The navigation lidar of an indoor driverless truck stands about 2 m above the floor, on top of a hollow sheet-metal head. Design the plate between them. Take the lidar's axis, at the head's top face, as datum.

- The head measures 134 mm across and 122.5 mm fore and aft. Its top has an inward lip with M3 threads at (±55, ±48).
- The lidar is 84 mm across and weighs 0.76 kg. It has four M4 threads in its base, on a 64 mm circle at 45°, and its lead leaves on the axis.
- Lidar and plate go on as one unit, and must come off the same way.
- The plate may overhang the head by 5 mm at most, and nothing may rise beside the lidar's window, 50 mm above its base.
- Hard wheels on concrete shake it all day.
- 200 a year.

A flat plate is enough: the lidar weighs only 0.76 kg, and its screws lie well inside the lip that carries the plate. I make it of 3 mm aluminium. At 134 × 122.5 mm that weighs about 0.13 kg, a third of the same plate in steel, near the top of the truck.

The outline matches the head's, with 2 mm corners, so nothing overhangs. Four 4.5 mm holes on the 64 mm circle take the lidar's screws from below, before the plate goes on. Four 3.4 mm holes at (±55, ±48) then take M3 screws from above, outside the lidar's 42 mm radius, so a driver reaches them with the lidar in place. A 24 mm hole on the axis passes the lead. There are no other holes: nothing on the lidar or the head would use them, and beyond the lidar's 42 mm radius they would stay open into the head.

It is laser-cut and powder-coated, with no bends or threads.

The model, in build123d:

```python
"""Lidar platform. Its underside is at z = 0, and the lidar's axis is at y = LIDAR_Y, 26.75 in front of the origin."""

from math import cos, radians, sin, tan, acos
from build123d import *

def polar(radius, angle, about=(0, 0)):
    return about[0] + radius * cos(radians(angle)), about[1] + radius * sin(radians(angle))


def circle_of(count, across, first=0, about=(0, 0)):
    return [polar(across / 2, first + 360 * k / count, about) for k in range(count)]


def corners(half_u, half_v, about=(0, 0)):
    return [(about[0] + i * half_u, about[1] + j * half_v) for i in SIDES for j in SIDES]


SIDES = (-1, 1)
CLEAR = {3: 3.4, 4: 4.5, 5: 5.5, 6: 6.6, 8: 9, 10: 11}  # clearance holes
MAST = 60
HEAD_T = 3
HEAD_HALF = 67
HEAD_FRONT = -88
PLATFORM_T = 3
HEAD_BACK = MAST / 2 + 1.5 + HEAD_T
LIDAR_Y = (HEAD_FRONT + HEAD_BACK) / 2
PLATFORM_SCREWS, LIDAR_SCREWS = corners(55, 48, (0, LIDAR_Y)), circle_of(4, 64, 45, (0, LIDAR_Y))
CUT = Mode.SUBTRACT


def at_z(z):
    return Plane.XY.offset(z)


def lifted(sketch, plane):
    """The sketch on that plane, facing the plane's way."""
    return [plane * (f if f.normal_at().Z > 0 else -f) for f in sketch.sketch_local.faces()]


def outline(points, plane=Plane.XY):
    """A closed outline through corners (u, v) or (u, v, radius)."""
    spots, ends = [Vector(p[:2]) for p in points], []
    with BuildSketch() as sketch:
        with BuildLine():
            for k, (here, point) in enumerate(zip(spots, points)):
                back, on = (spots[k - 1] - here).normalized(), (spots[(k + 1) % len(spots)] - here).normalized()
                radius, half = point[2] if len(point) > 2 else 0, acos(max(-1, min(1, back.dot(on)))) / 2
                ends.append((here + back * radius / tan(half), here + on * radius / tan(half)))
                if radius:
                    ThreePointArc(ends[-1][0], here + (back + on).normalized() * radius * (1 / sin(half) - 1), ends[-1][1])
            for (_, start), (end, _) in zip(ends, ends[1:] + ends[:1]):
                if (end - start).length > 1e-6:
                    Line(start, end)
        make_face()
    return lifted(sketch, plane)


def oblong(u0, u1, v0, v1, plane=Plane.XY, radius=0):
    return outline([(u0, v0, radius), (u1, v0, radius), (u1, v1, radius), (u0, v1, radius)], plane)


def discs(across, spots=((0, 0),), plane=Plane.XY):
    with BuildSketch() as sketch:
        with Locations(*spots):
            Circle(across / 2)
    return lifted(sketch, plane)


def block(x0, x1, y0, y1, z0, z1, radius=0, mode=Mode.ADD):
    extrude(oblong(x0, x1, y0, y1, at_z(z0), radius), z1 - z0, mode=mode)


def holes(across, spots, plane, depth):
    extrude(discs(across, spots, plane), depth, mode=CUT)


with BuildPart() as platform:
    block(-HEAD_HALF, HEAD_HALF, HEAD_FRONT, HEAD_BACK, 0, PLATFORM_T, 2)
    for across, spots in ((CLEAR[3], PLATFORM_SCREWS), (CLEAR[4], LIDAR_SCREWS), (24, [(0, LIDAR_Y)])):
        holes(across, spots, Plane.XY, PLATFORM_T)

result = platform.part
```
